Each side of a robot has a rocking arm on a 20 mm pin. The frame's wall holds the pin's inner end; this part holds the outer end. 600 a year.

Datum: the pin's axis, and the wall's outer face as x = 0.
- The arm's hub and its bush flanges fill 54 mm beside the wall and need a little side play.
- The arm swings from -3.6° to 2.8°, and its top edge comes up to 41 mm above the axis.
- A flange of the frame lies 58 mm above the axis.
- Two upright cheek plates, 56 mm apart and centred on the axis, will be welded to the part's ends.
- The pin goes in from outside. Its 43 mm head has two 4.5 mm holes, 33 mm apart on a horizontal line, to keep it in place.
- Worst load on the pin: 2 kN upward, half of it here.
- Both pin holes must line up.

A bent plate gives the outer half of the clevis and its roof in one piece. I use 6.35 mm S235, laser cut with one bend of 8 mm inside radius, and weld the roof's edge to the wall. The upright leg's inner face stands at 55 mm, so the 54 mm stack has 1 mm of play. The roof's underside is 43.6 mm above the axis, over the arm's 41, and its top at 50 stays below the flange.

Strength at the hole is no issue: 1 kN on 20 × 6.35 mm is 8 MPa. The thickness also gives the two M4 threads for the pin's head nine turns each.

At 56 mm wide the part fits between its cheeks. The leg ends 24 mm below the axis, with its lower corners cut off by 10 mm. Welding would pull a finished hole out of line, and a hole cut at 20 mm would leave the reamer nothing to cut. So the laser cuts this one at 18 mm, and I ask the wall's designer for 18 mm there too. After welding, both are bored to 19.7 mm in one setting and then reamed to 20 mm. The boring bar is centred on this part's hole, so that the M4 threads still meet the holes in the pin's head; the wall's hole may then lie up to 0.85 mm off and still clean up in the boring.

CAD program (CadQuery, mm):

```python
"""Pivot lug. With the wall it makes the rocker's clevis. The wall's outer face is x = 0, and the pin lies on the x axis."""

import cadquery as cq

THICK = 6.35
BEND_R = 8

PIVOT_D = 20
PIVOT_CUT = PIVOT_D - 2  # the laser's hole; after welding it is bored and reamed to PIVOT_D together with the wall's
PIVOT_SPAN = 55

LUG_TOP, LUG_W, PIN_SCREWS = 50, 56, [(16.5, 0), (-16.5, 0)]

out = PIVOT_SPAN + THICK
bend = BEND_R + THICK

part = (
    cq.Workplane("XZ")
    .moveTo(0, LUG_TOP)
    .lineTo(out - bend, LUG_TOP)
    .tangentArcPoint((out, LUG_TOP - bend), relative=False)
    .lineTo(out, -24)
    .lineTo(PIVOT_SPAN, -24)
    .lineTo(PIVOT_SPAN, LUG_TOP - bend)
    .tangentArcPoint((out - bend, LUG_TOP - THICK), relative=False)
    .lineTo(0, LUG_TOP - THICK)
    .close()
    .extrude(LUG_W / 2, both=True)
    .faces("<Z")
    .edges("|X")
    .chamfer(10)
)

holes = (
    cq.Workplane("YZ")
    .circle(PIVOT_CUT / 2)
    .pushPoints(PIN_SCREWS)
    .circle(4 / 2)
    .extrude(2 * out)
)

result = part.cut(holes)
```
